In the three big joints of a robot arm, this part passes the reducer's torque to the next link. Heights run from the housing's front face toward the motor.

- Reducer ring: face at 8.5, outside Ø84.98, bore Ø64, twelve M4 threads 10 deep on Ø77, every 30° from 0°. Its grease is kept in by a face O-ring, 66 × 1.5.
- Link: a sleeve with an Ø89 H7 bore from −3 to 11. Its floor is a ledge that reaches in to Ø82.
- Twelve radial M4 screws come through the sleeve at 5, every 30° from 15°, but the first at 18°. They are tightened to 3.4 N m.
- A cable tube of Ø19.94 is bonded in on the axis and stops on the rear face at 8.5.
- Peak torque 150 N m.
- 9,000 a year.

At 150 N m the axial screws each carry 150 / 0.0385 / 12 = 325 N and the radial ones 281 N. The forces are modest, but the radial threads are tightened hard and cut straight into this part. I turn it from 7075-T6, whose threads hold better than those of softer aluminium, then drill and tap it.

The hub is Ø88.99, held to h6, so the screws have hardly any play to close before they clamp. The radial threads are 8 mm deep and pass between the axial screws.

The axial heads would reach out to Ø84 and foul the Ø82 ledge, so they are sunk 4.3 mm below the front face. A rim 2 mm high centres the flange on the reducer ring. The O-ring lies in a groove 2 mm wide and 1.2 mm deep, inside the screws. The middle is dished at 45° down to a web 6 mm thick, which holds the tube.

CAD program (CadQuery, mm):

```python
"""Large output flange."""

import cadquery as cq

SEAM = 1  # running gap between two links
COUPLING_PLAY = 0.01  # of a hub in its spigot, as H7/g6: the radial screws (10.9, waxed; M4 3.4 N m, M3 1.3 N m) close it and clamp
LEAD_IN = 0.5
EDGE = 0.3
PITCH = {2.5: 0.45, 3: 0.5, 4: 0.7, 6: 1, 12: 1, 14: 1, 20: 1.5}
CLEARANCE = {2.5: 2.9, 3: 3.4, 4: 4.5, 8: 9}
CAP_HEAD = {2.5: (4.5, 2), 3: (5.5, 2.5), 4: (7, 3)}  # ISO 4762: head, key
COUPLING_DEPTH = 8  # thread in a large output flange
LOCATING_TURN = 3  # one screw of each coupling stands out of step, so that it fits one way only

hub = 89  # coupling: the hub that a spigot takes
hub_depth = 2
screw_at = 6  # radial screws from the branch's face
m = 4  # thread of the joint's screws
n = 12  # screws in a circle
spline_d = 85
spline_pcd = 77
spline_z = 8.5
flange_end = 10.5
grease_seal = (66, 1.5)  # O-ring bore and cord
tube_bearing = ("6704", 20, 27, 4)  # name, bore, outside, width

hub_z = -SEAM - hub_depth
coupling_z = -SEAM + screw_at
bolt_angles = [360 * k / n for k in range(n)]
coupling_angles = [a + 180 / n + (0 if a else LOCATING_TURN) for a in bolt_angles]

# Where the screws into the circular spline bear: sunk in the large flange
output_head_z = hub_z + m + 0.3
tube_z = spline_z - 6

# Flange outline
hub_r, pilot, tube, pocket = (hub - COUPLING_PLAY) / 2, spline_d / 2, tube_bearing[1] / 2, spline_pcd / 2 - 2 * m
flange = (
    cq.Workplane("XZ")
    .polyline([
        (pocket, hub_z), (hub_r, hub_z), (hub_r, flange_end), (pilot, flange_end), (pilot, spline_z),
        (tube, spline_z), (tube, tube_z), (pocket - tube_z + hub_z, tube_z),
    ])
    .close()
    .revolve(360, (0, 0), (0, 1))
)
flange = flange.faces(">Z").edges("%CIRCLE").chamfer(EDGE)
flange = flange.faces("<Z").edges(cq.selectors.RadiusNthSelector(-1)).chamfer(LEAD_IN)
flange = flange.edges(cq.selectors.RadiusNthSelector(0)).edges(">Z").chamfer(0.2)
flange = flange.edges(cq.selectors.RadiusNthSelector(0)).edges("<Z").chamfer(EDGE)

# Grease groove: mean radius, width and depth
bore, cord = grease_seal
r, wide, deep = (bore + cord) / 2, cord + 0.5, 0.8 * cord
flange = flange.cut(
    cq.Workplane("XY", origin=(0, 0, spline_z))
    .circle(r + wide / 2)
    .circle(r - wide / 2)
    .extrude(-deep)
)

# Screws into the circular spline
flange = (
    flange.faces("<Z")
    .workplane(origin=(0, 0, hub_z))
    .polarArray(spline_pcd / 2, 0, 360, n)
    .cboreHole(CLEARANCE[m], CAP_HEAD[m][0] + 0.5, output_head_z - hub_z)
)

# Tapped holes for the radial screws of the coupling
core, drill_depth = (m - PITCH[m]) / 2, COUPLING_DEPTH + 2.5 * PITCH[m]
tapped = (
    cq.Workplane("XZ", origin=(hub / 2, 0, coupling_z))
    .polyline([
        (0, 0), (0, m / 2), (-COUPLING_DEPTH, m / 2), (-COUPLING_DEPTH, core),
        (-drill_depth, core), (-drill_depth - 0.6 * core, 0),
    ])
    .close()
    .revolve(360, (0, 0), (1, 0))
)
for angle in coupling_angles:
    flange = flange.cut(tapped.rotate((0, 0, 0), (0, 0, 1), angle))

result = flange
```
